- Guides a flat cotton wick, 12.5 mm wide and 1.5 to 1.8 mm thick, from a lantern's tank to its flame, and backs it against two feed wheels.
- Datum: burner axis, lantern seat z = 0, wick's width along y.
- Passes 3.1 × 14.3 mm holes in three sheets: a cup's floor (z = -6 to -5.65), an air plate (top at z = 10) and a crown (z = 29.15 to 29.5). It must tie floor and crown together against 15 N.
- Wheels: 8.7 mm across, 0.6 mm thick, at y = ±3 on an axis at x = 4.4, z = 4.8.
- Fitting: the wheels are already in the cup. The tube comes down beside them, moves sideways onto them, then drops 1.7 mm through the floor.
- A stuck wick is pulled with up to 34 N.
- Mouth at z = 30 to 34, at about 200 °C; paraffin inside.
- Yearly need: 200,000.

At 200 °C soft solder is out, so the tube is 0.35 mm galvanised strip folded round a mandrel to a 1.5 mm lap. It needs no weld and no plating bath.

- The 13 × 2.2 mm bore gives the thickest wick 0.5 mm of room in width and 0.4 mm in thickness.
- Two 1.2 mm windows leave each wheel 0.3 mm a side. They are 9 mm long and reach further below the wheels than above, so the tube can go onto the wheels while still 1.7 mm high.
- A pad pressed 0.5 mm into the back wall leaves 0.66 to 0.76 mm to the teeth. Being 8.5 mm wide, it backs both wheels.
- A rib on each broad side, 0.6 mm high, stands on the cup's floor. The foot is spread below the floor and the mouth above the crown, at z = 31.1, so the tube ties the two together.
- Windows, pad and ribs are made while the strip is flat.

The model, in CadQuery:

```python
"""Wick tube. As fitted, its two ends are spread: the lip over the crown, and the foot, which leads the wick in, under the floor."""

import math

import cadquery as cq

SHEET = 0.35  # crown, cup, air plate and tube
HEIGHT = 29.5
AXLE_Z = 4.8
WHEEL_Y = 3
CUP_BOTTOM = -6
BORE_W, BORE_T, FOLD_R = 13, 2.2, 0.35
LAP = SHEET + 0.05  # what the second layer adds to the width
TUBE_W, TUBE_T = BORE_W + 2 * SHEET + LAP, BORE_T + 2 * SHEET
PLAY = 0.2  # round the tube in floor, air plate and crown
LIP_Z, LIP_BOW = HEIGHT + 1.6, 1.4  # the lip is spread to a lens over the crown
TUBE_FOOT, FOOT_BOW = CUP_BOTTOM - 1.2, 0.9  # the foot likewise under the floor
RIB_W, RIB_L, RIB_R, RIB_H = 8, 0.8, 0.3, 0.6  # a shoulder on each broad side, which stands on the floor
RIB_Z = CUP_BOTTOM + SHEET - PLAY / 2 + RIB_H + RIB_L / 2
SLOT_W, SLOT_L, SLOT_R, SLOT_Z = 1.2, 9, 0.3, AXLE_Z - 0.7  # windows for the wheels, longer below for fitting
PAD_W, PAD_L, PAD_R, PAD_H = 8.5, 4, 1, 0.5  # presses the wick into the teeth, to a nip of 0.8 to 0.9 under load


def tube_section(z, bow):
    """The folded strip at one height, its broad sides bowed outward. The back wall's edge lies inside the front wall's."""
    x, y = BORE_T / 2, TUBE_W / 2 - SHEET

    def wall(s, far, d):
        """Points along a broad side and its two folds, from the bottom up, at the distance d from the bore."""
        half, middle = (far + y) / 2, (far - y) / 2
        lean, fold_x = 0, x - FOLD_R
        if bow:
            radius = (half**2 + bow**2) / (2 * bow)
            lean = math.asin((half - FOLD_R) / (radius - FOLD_R))
            fold_x = x + bow - radius + (radius - FOLD_R) * math.cos(lean)

        def on_fold(up, angle):
            return (
                s * (fold_x + (FOLD_R + d) * math.cos(angle)),
                middle + up * (half - FOLD_R + (FOLD_R + d) * math.sin(angle)),
            )

        angles = [math.pi / 2, (math.pi / 2 + lean) / 2, lean]
        return [
            *[on_fold(-1, a) for a in angles],
            (s * (x + bow + d), middle),
            *[on_fold(1, a) for a in reversed(angles)],
        ]

    def follow(outline, p):
        outline = outline.lineTo(*p[0]).threePointArc(p[1], p[2])
        outline = outline.threePointArc(p[3], p[4]) if bow else outline.lineTo(*p[4])
        return outline.threePointArc(p[5], p[6])

    front, back = y, y - LAP
    edge = x - FOLD_R
    section = cq.Workplane("XY", origin=(0, 0, z)).moveTo(-edge, front)
    section = follow(section, wall(1, front, 0)[::-1])
    section = follow(section, wall(-1, back, 0))
    section = section.lineTo(edge, back).lineTo(edge, back + SHEET)
    section = follow(section, wall(-1, back, SHEET)[::-1])
    section = follow(section, wall(1, front, SHEET))
    return section.lineTo(-edge, front + SHEET).close().val()


fitted = True

spread = [(TUBE_FOOT, FOOT_BOW), (CUP_BOTTOM, PLAY / 2), (CUP_BOTTOM + SHEET / 2, 0),
          (HEIGHT - SHEET, 0), (HEIGHT, PLAY / 2), (LIP_Z, LIP_BOW)]
embosses = [  # the face that the punch meets and its way, height, and the form
    (-TUBE_T / 2, 1, AXLE_Z, PAD_W, PAD_L, PAD_R, PAD_H),
    *[(way * BORE_T / 2, way, RIB_Z, RIB_W, RIB_L, RIB_R, RIB_H) for way in (1, -1)],
]

levels = spread if fitted else [(TUBE_FOOT, 0), (LIP_Z, 0)]
tube = cq.Workplane(obj=cq.Solid.makeLoft([tube_section(*level) for level in levels], True))

slots = (
    cq.Workplane("YZ")
    .pushPoints([(WHEEL_Y, SLOT_Z), (-WHEEL_Y, SLOT_Z)])
    .rect(SLOT_W, SLOT_L)
    .extrude(TUBE_T)
    .edges("|X")
    .fillet(SLOT_R)
)
tube = tube.cut(slots)

for x, way, z, width, length, r, h in embosses:
    form = cq.Sketch().rect(width + 2 * h, length + 2 * h).vertices().fillet(r + h).reset()
    punch = (
        cq.Workplane(cq.Plane((x, 0, z), (0, 1, 0), (way, 0, 0)))
        .placeSketch(form)
        .extrude(h, taper=45)
    )
    tube = tube.union(punch.translate((way * SHEET, 0, 0))).cut(punch)

result = tube
```
